One sprocket is wanted for two places in a tracked robot: at the tip of each of four flippers, and on two cross shafts that swing the flippers.

Requirements:
- Runs with 08B-1 chain: pitch 12.7 mm, rollers 8.51 mm, 7.75 mm between the inner plates.
- On the cross shaft it is driven 2:1 by a 12-tooth pinion.
- Both hubs have a 32 mm spigot and a 56 mm flange with six M5 threads on a 44 mm circle.
- Torque on the cross shaft reaches 140 N m when a clutch slips; the tips carry much less.
- Grit gets into the chain, and weight matters at the flipper tips.
- Twelve a year.

A 2:1 stage from 12 teeth needs 24, a pitch diameter of 97.3 mm. The same wheel then serves the tips, so the shop cuts one batch.

I laser-cut it from 6 mm 6061 plate, which leaves 1.75 mm of side room in the chain. The outline gives the teeth in one pass, and anodising hardens their surface against grit. Aluminium teeth still wear sooner than steel ones; that is the price of light tips.

At 140 N m the chain pulls 140 / 0.0487 = 2,880 N. If one tooth took it all, the pressure would be 2,880 / (8.51 × 6) = 56 MPa. Six M5 screws share 140 / 0.022 = 6,360 N, about 1,060 N each.

The bore is 32.2 mm, to slip over the spigot. The six 5.5 mm screw holes are drilled in a jig. Six 11 mm holes on a 68 mm circle save weight, and leave 4.8 mm of metal under the tooth gaps.

The part in CadQuery (millimetres):

```python
"""Small sprocket. At each flipper's tip, and on each flipper shaft."""

import math
import cadquery as cq

CLEAR = {3: 3.4, 4: 4.5, 5: 5.5, 6: 6.6, 8: 9}  # ISO 273 medium
LOOSE = 0.2  # play in a laser-cut hole or a spacer
CHAIN_P = 12.7
ROLLER_D = 8.51
TIP_TEETH = 24
SPROCKET_T = 6
BOSS_D = 32
BOSS_PCD = 44


def pitch_radius(teeth):
    return CHAIN_P / 2 / math.sin(math.pi / teeth)


def ring_of(count, diameter, start=0):
    """Points on a bolt circle."""
    angles = [math.radians(start + k * 360 / count) for k in range(count)]
    return [(diameter / 2 * math.cos(a), diameter / 2 * math.sin(a)) for a in angles]


def turned(x, y, angle):
    """A point turned about the origin."""
    c, s = math.cos(math.radians(angle)), math.sin(math.radians(angle))
    return (x * c - y * s, x * s + y * c)


def sprocket_outline(teeth):
    """ISO 606 teeth, with a gap on +X."""
    seat, flank, radius = 0.505 * ROLLER_D + 0.05, 0.12 * ROLLER_D * (teeth + 2), pitch_radius(teeth)
    half = math.radians(65 - 45 / teeth)
    heel = cq.Vector(radius - seat * math.cos(half), seat * math.sin(half))
    centre = cq.Vector(radius - (seat + flank) * math.cos(half), (seat + flank) * math.sin(half))
    crest = radius + 0.3 * ROLLER_D
    angle = math.atan2(centre.y, centre.x) - math.acos((centre.Length ** 2 + crest ** 2 - flank ** 2) / (2 * centre.Length * crest))
    tip = cq.Vector(crest * math.cos(angle), crest * math.sin(angle))
    middle = centre + ((heel + tip) * 0.5 - centre).normalized() * flank
    outline = cq.Workplane("XY")
    for k in range(teeth):
        a = k * 360 / teeth
        heel_a, middle_a, tip_a = (turned(p.x, -p.y, a) for p in (heel, middle, tip))
        heel_b, middle_b, tip_b = (turned(p.x, p.y, a) for p in (heel, middle, tip))
        outline = outline.lineTo(*tip_a) if k else outline.moveTo(*tip_a)
        outline = (
            outline.threePointArc(middle_a, heel_a)
            .threePointArc(turned(radius - seat, 0, a), heel_b)
            .threePointArc(middle_b, tip_b)
        )
    return outline.close()


BOSS_SCREWS = ring_of(6, BOSS_PCD)

sprocket = (
    sprocket_outline(TIP_TEETH)
    .extrude(SPROCKET_T)
    .faces(">Z")
    .workplane(origin=(0, 0, 0))
    .hole(BOSS_D + LOOSE)
    .pushPoints(ring_of(6, 68, 30))
    .hole(11)
    .pushPoints(BOSS_SCREWS)
    .hole(CLEAR[5])
)

result = sprocket
```
